Design the piece that carries the two rear castors of a floor-cleaning robot below its deck. Datum: the floor under the drive axle, x forward, y left, z up.

The deck's underside is at z 150, with 4.5 mm holes at x −162, y −75, 0 and 75. The castor plates, 38 mm square, bolt up against z 54 at x −172, y ±108, by four M4 screws on a 29 mm square. The wheel touches the floor up to 9 mm from the swivel. A castor carries 50 N standing and 150 N when it drops off a sill.

Also fixed from below at z 54: the rear shell at x −184, y ±45 and the skirt at x −160, y −150 (M4), and two floor sensors at x −183, y ±68, each with an M3 screw 14 mm ahead. Their leads run up and forward.

The cleaning head moves ahead of x −142. The shell's inside is at x −197 and, at that end, y ±195, with 89 mm corners. We need 600 a year.

The castors sit behind the only free strip for an upright, so the shape is a channel open to the rear: a foot at z 54, a web at x −146, 4 mm clear of the head's room, and a top flange under the deck. One 2.28 mm DC01 sheet with two bends does it, 320 mm wide at the foot and trimmed to the shell's corners.

Above the castors the web narrows to 190 mm, and two 50 × 56 mm windows let the sensor leads through. That leaves about 90 mm of metal at the weakest height. With one castor landing and the other standing, 200 N act 34 mm behind the web: 6,800 N mm on a section of 78 mm³ gives 87 MPa, acceptable for this steel.

The sheet is too thin for good M4 threads, so those holes take clinch nuts. The two light sensors get M3 threads in the sheet itself. It is powder coated against splashes.

CAD program (OpenSCAD, mm):

```openscad
// Tail bracket.

$fn = 96;
eps = 0.01;

SIDES = [-1, 1];  // right, left
FAR = 500;
NUT_HOLE = 5.4;  // for self-clinching nuts M4
SHEET = 2.28;
BEND = 2.5;
WALL = 3;
HALF = 200;
CORNER = 92;
TAPER = 2;  // each side of the shell closes in by this much from x 0 to either end
LUG_X = 184;
REAR_LUGS = [-45, 45];
SKIRT_SCREWS = [[-160, -150]];
BASE_Z = 54;
DECK_Z = 150;
TAIL_X = -146;
TAIL_END = -194;
TAIL_HALF = 160;
TAIL_NECK = 95;
DECK_END = TAIL_X - 28;
DECK_RADIUS = 5;
TAIL_SCREWS = [for (y = [-75, 0, 75]) [-162, y]];
CASTORS = [for (side = SIDES) [-172, side * 108]];
CASTOR_SCREW = 14.5;
CASTOR_SCREWS = [for (c = CASTORS, i = SIDES, j = SIDES) c + CASTOR_SCREW * [i, j]];
CLIFF_EAR = 14;
REAR_CLIFFS = [for (side = SIDES) [-183, side * 68]];

tail_nuts = concat(CASTOR_SCREWS, SKIRT_SCREWS, [for (y = REAR_LUGS) [-LUG_X, y]]);
cliff_screws = [for (c = REAR_CLIFFS) c + [CLIFF_EAR, 0]];

// Stands a sketch drawn in y and z at x; it is extruded towards +x.
module at_x(x) {
    translate([x, 0, 0]) rotate([90, 0, 90]) children();
}

module both_sides() {
    for (m = [0, 1]) mirror([0, m, 0]) children();
}

module rounded(radius) {
    offset(r = radius) offset(delta = -radius) children();
}

// The space inside the bends, up to their centres.
module bend_core() {
    inset = SHEET + BEND;
    translate([TAIL_END - 20, BASE_Z + inset])
        square([TAIL_X - inset - TAIL_END + 20, DECK_Z - BASE_Z - 2 * inset]);
}

// The section of the sheet with square bends, in x and z.
module folded() {
    middle = (BASE_Z + DECK_Z) / 2;
    intersection() {
        difference() {
            offset(r = BEND + SHEET) bend_core();
            offset(r = BEND) bend_core();
        }
        polygon([
            [TAIL_END, BASE_Z - 1], [TAIL_X + 1, BASE_Z - 1],
            [TAIL_X + 1, DECK_Z + 1], [DECK_END, DECK_Z + 1],
            [DECK_END, middle], [TAIL_END, middle]
        ]);
    }
}

// The body's outline from above.
module plan(inset) {
    half = HALF - inset;
    rounded(CORNER - inset, $fn = 360)
        polygon([
            [half, TAPER - half], [half, half - TAPER], [0, half],
            [-half, half - TAPER], [-half, TAPER - half], [0, -half]
        ]);
}

// Cuts the wall and the deck back to the neck; the slope runs on past the end of the sheet.
module shoulder() {
    low = BASE_Z + 14;
    high = DECK_Z - 30;
    outer = 2 * TAIL_HALF - TAIL_NECK;
    at_x(TAIL_X - 40) linear_extrude(40 + eps)
        rounded(10)
            polygon([[TAIL_NECK, high], [outer, 2 * low - high], [outer, FAR], [TAIL_NECK, FAR]]);
}

module window() {
    at_x(TAIL_X - SHEET - eps) linear_extrude(SHEET + 2 * eps)
        translate([42, 102])
            rounded(10) square([50, 56], center = true);
}

// Rounds a rear corner of the deck.
module deck_corner() {
    translate([DECK_END + DECK_RADIUS, TAIL_NECK - DECK_RADIUS, DECK_Z - SHEET - eps])
        linear_extrude(SHEET + 2 * eps)
            difference() {
                translate([-DECK_RADIUS - eps, 0]) square(DECK_RADIUS + eps);
                circle(DECK_RADIUS);
            }
}

// Holes through the sheet whose lower face is at z.
module holes(z, diameter, places) {
    for (p = places)
        translate([p[0], p[1], z - eps])
            cylinder(d = diameter, h = SHEET + 2 * eps);
}

difference() {
    intersection() {
        rotate([90, 0, 0]) linear_extrude(2 * TAIL_HALF, center = true) folded();
        linear_extrude(FAR) plan(WALL + 2);
    }
    both_sides() {
        shoulder();
        window();
        deck_corner();
    }
    holes(BASE_Z, NUT_HOLE, tail_nuts);
    holes(BASE_Z, 7, REAR_CLIFFS);
    holes(BASE_Z, 3, cliff_screws);
    holes(DECK_Z - SHEET, NUT_HOLE, TAIL_SCREWS);
}
```
